This is the dry half of an oil reservoir inside a glider's hull. A rolling diaphragm parts it from the oil. Distances run forward from the joint with the oil-side bowl.

- Piston: 122 mm diameter, 48 long, its crown 1 mm from the joint at mid stroke. It moves 40 mm each way and must stop on this part at the forward end.
- Diaphragm: 1 mm thick, needs a 130 mm bore to roll in. Its rim, under 137 mm across, has a 1.25 mm bead to be squeezed by a fifth.
- Bowl: eight M4 threads evenly round a 144 mm circle, the first 22.5° up from the horizontal.
- On the axis: a 20 mm guide bush and a spring of 60 mm outside diameter.
- On the forward end: an M10 position sensor 45 mm to one side, and two electronics trays, each on two M4 screws at ±30 across and 46 above or below the axis.
- The dry side stays at the hull's pressure; a fault can raise the oil 3 bar above it.
- Ties pass 78 mm from the axis.
- Quantity: 40 a year.

Three bar on a 130 mm bore pushes the piston forward with 0.3 × 13,270 = 4 kN. The piston's skirt meets the end close to the side wall, so the force goes almost straight into that wall. At 2.2 mm thick it bears about 4 MPa in tension, and each of the eight screws takes 500 N.

The bore is 88 mm deep from the bead's seat: 48 for the piston and 40 for its stroke. Round the mouth, a recess 1 mm deep holds the 1.25 mm bead, while the flange outside it meets the bowl metal to metal. The squeeze therefore doesn't depend on how hard the screws are tightened. The flange is 152 mm across, inside the ties.

The end is 8 mm thick, enough for the M4 and M10 threads, with a 2 mm recess that centres the spring. A 12.5 mm hole opposite the sensor vents the dry side. I turn it from 6061 bar, which keeps bore, bush hole and spring seat in line, and anodise it.

The part in CadQuery (millimetres):

```python
"""Reservoir cover. Z runs aft from the outer face of the forward end, so the joint with the bowl is at z = 97; X points to the sensor's side and Y up."""

from math import cos, radians, sin
import cadquery as cq


def ring_of(radius, count, first=0):
    return [(radius * cos(radians(first + 360 * k / count)), radius * sin(radians(first + 360 * k / count))) for k in range(count)]


def pair(u, v):
    return [(u, v), (-u, v)]


OIL_TRAVEL = 40
RESERVOIR_R = 65
DIAPHRAGM_T = 1
RESERVOIR_RIM_R = 76
RESERVOIR_SCREWS = ring_of(72, 8, 22.5)
COVER_FLANGE = 5
COVER_END = 8
BEAD_R = 68.5
PISTON_L = 48
SPRING_D = 60
SPRING_SEAT = 2
COVER_DEPTH = PISTON_L + OIL_TRAVEL
OIL_POT_AT = (45, 0)
TRAY_SCREWS = pair(30, 46)
CLEAR = {2: 2.4, 3: 3.4, 4: 4.5, 5: 5.5, 6: 6.6, 8: 8.5}


def bore(z, spots, d, depth):
    """Cutters for round holes that run from z towards +Z."""
    return cq.Workplane("XY", origin=(0, 0, z)).pushPoints(spots).circle(d / 2).extrude(depth)


end, r = COVER_END + COVER_DEPTH, RESERVOIR_R
face, seat, spring_r = end + DIAPHRAGM_T, COVER_END - SPRING_SEAT, SPRING_D / 2 + 0.5
flange = end - COVER_FLANGE

# half section (radius, z), with its chamfers
cover = (
    cq.Workplane("XZ")
    .polyline([
        (10, 0.5),
        (10.5, 0),
        (r + 1.2, 0),
        (r + 2.2, 1),
        (r + 2.2, flange),
        (RESERVOIR_RIM_R - 0.5, flange),
        (RESERVOIR_RIM_R, flange + 0.5),
        (RESERVOIR_RIM_R, face - 0.5),
        (RESERVOIR_RIM_R - 0.5, face),
        (BEAD_R, face),
        (BEAD_R, end),
        (r + 0.3, end),
        (r, end - 0.3),
        (r, COVER_END),
        (spring_r, COVER_END),
        (spring_r, seat),
        (10.5, seat),
        (10, seat - 0.5),
    ])
    .close()
    .revolve(360, (0, 0, 0), (0, 1, 0))
)
cover = (
    cover
    .cut(bore(flange, RESERVOIR_SCREWS, CLEAR[4], COVER_FLANGE + DIAPHRAGM_T))
    .cut(bore(0, TRAY_SCREWS + [(y, -z) for y, z in TRAY_SCREWS], 4, COVER_END))
    .cut(bore(0, [OIL_POT_AT], 10, COVER_END))
    .cut(bore(0, [(-OIL_POT_AT[0], 0)], 12.5, COVER_END))  # vent to the hull's vacuum
)

result = cover
```
